- End plate of a condenser coil of about 1.5 kg (0.8 kg fins, 0.7 kg tube); it carries half of this.
- Datums: the sump's floor, the inside of the pan's rear wall, and the coil's end.
- 24 copper tubes, 7.0 mm, expanded to 7.3 mm after lacing. Two rows of 12 at 21 mm: one 21.65 mm from the wall, starting 30 mm up; one 8.95 mm from it, starting 40.5 mm up.
- Pan wall: 1 mm thick, 32 mm high. Its corner starts to round, at 10 mm radius, 14 mm outward of the coil's end.
- Above the pan, the cabinet's flange lies 1 mm behind the wall's inside. An M4 screw comes through it 259 mm up, 10 mm outward.
- A fan shroud is screwed on 40 mm from the wall, 84 and 244 mm up.
- Headroom: 281 mm. The sump holds 7 mm of water.
- 300 a year.

The plate stands on the sump's floor and carries the coil's end through its tubes. I cut it from 1 mm galvanised sheet, 280 mm high, and fold two flanges outward.

They lie 1 mm apart in depth, because they meet different faces. The lower one rests against the pan's wall. The upper one starts 2 mm above the rim and meets the cabinet.

The upper flange is 18 mm wide and holds a pressed-in M4 nut for the cabinet's screw. The lower is only 15 mm. At 18 mm it would run into the pan's rounded corner by 0.8 mm.

All 24 tube holes are 7.3 mm, so the tubes slide in loose and grip the plate once they are expanded.

Toward the fan, the plate runs on to 49 mm from the wall. That gives the shroud's side a flat face to lie on, with two 3.2 mm pilot holes for its screws.

The model, in OpenSCAD:

```openscad
// Near condenser sheet, drawn where it stands in the whole unit: the sump's floor is at z = 166,
// the inside of the pan's rear wall at x = 415, and the coil's end at y = -195. Outward is -y.

$fn = 96;

THIN = 1.0;  // thickness of the sheet
THIN_BEND = 2 * THIN;
RELIEF = 2;
PILOT = 3.2;
CLINCH_4 = 5.4;
STEP_Z = 165;
COOLER_REAR = 418;
EAR_SCREW = 10;
EAR_SCREW_Z = 425;
PAN_REAR = COOLER_REAR - 2 * THIN;
PAN_RIM = 198;
SUMP_Z = STEP_Z + THIN;
COLLAR_BORE = 7.3;
TUBE_PITCH = 21;
ROW_PITCH = 12.7;
TUBE_Z = 196;
HIGH_TUBE_Z = TUBE_Z + TUBE_PITCH / 2;
COIL_Y = -195;
CONDENSER_X = 387;
CONDENSER_TUBES = 12;
CONDENSER_ROWS = [[CONDENSER_X + ROW_PITCH / 2, TUBE_Z],
                  [CONDENSER_X + 1.5 * ROW_PITCH, HIGH_TUBE_Z]];  // lowest tube of each row
CONDENSER_SHEET_X = 366;
CONDENSER_FLANGE = 18;
CONDENSER_FOOT = 15;
SHROUD_SCREW_X = 375;
SHROUD_SCREW_Z = [250, 410];

top = 446;
foot = PAN_REAR - THIN;
eps = 0.1;

// The sheet and its square fold, seen from above; the fold's outside face is at x = corner.
module folded_profile(corner, length) {
    centre = [corner - THIN_BEND, COIL_Y - THIN_BEND];
    polygon(concat(
        [[CONDENSER_SHEET_X, COIL_Y - THIN], [CONDENSER_SHEET_X, COIL_Y]],
        [for (k = [0:24]) let (a = 90 - k * 3.75) centre + THIN_BEND * [cos(a), sin(a)]],
        [[corner, COIL_Y - length], [corner - THIN, COIL_Y - length]],
        [for (k = [0:24]) let (a = k * 3.75) centre + (THIN_BEND - THIN) * [cos(a), sin(a)]]
    ));
}

module folded_sheet(corner, length, bottom, top) {
    translate([0, 0, bottom])
        linear_extrude(top - bottom)
            folded_profile(corner, length);
}

// A hole through the flat of the sheet.
module sheet_hole(x, z, d) {
    translate([x, COIL_Y + eps, z])
        rotate([90, 0, 0])
            cylinder(d = d, h = THIN + 2 * eps);
}

difference() {
    union() {
        translate([CONDENSER_SHEET_X, COIL_Y - THIN, SUMP_Z])
            cube([foot - THIN_BEND - CONDENSER_SHEET_X, THIN, top - SUMP_Z]);
        folded_sheet(PAN_REAR, CONDENSER_FLANGE, PAN_RIM + RELIEF, top);  // against the cabinet
        folded_sheet(foot, CONDENSER_FOOT, SUMP_Z, PAN_RIM - 6);  // against the pan
    }

    for (tube = CONDENSER_ROWS, k = [0:CONDENSER_TUBES - 1])
        sheet_hole(tube[0], tube[1] + k * TUBE_PITCH, COLLAR_BORE);

    // for the pressed-in nut; the cabinet's screw is blunt, and too short to reach a tube
    translate([PAN_REAR - THIN - eps, COIL_Y - EAR_SCREW, EAR_SCREW_Z])
        rotate([0, 90, 0])
            cylinder(d = CLINCH_4, h = THIN + 2 * eps);

    // shroud screws
    for (z = SHROUD_SCREW_Z)
        sheet_hole(SHROUD_SCREW_X, z, PILOT);
}
```
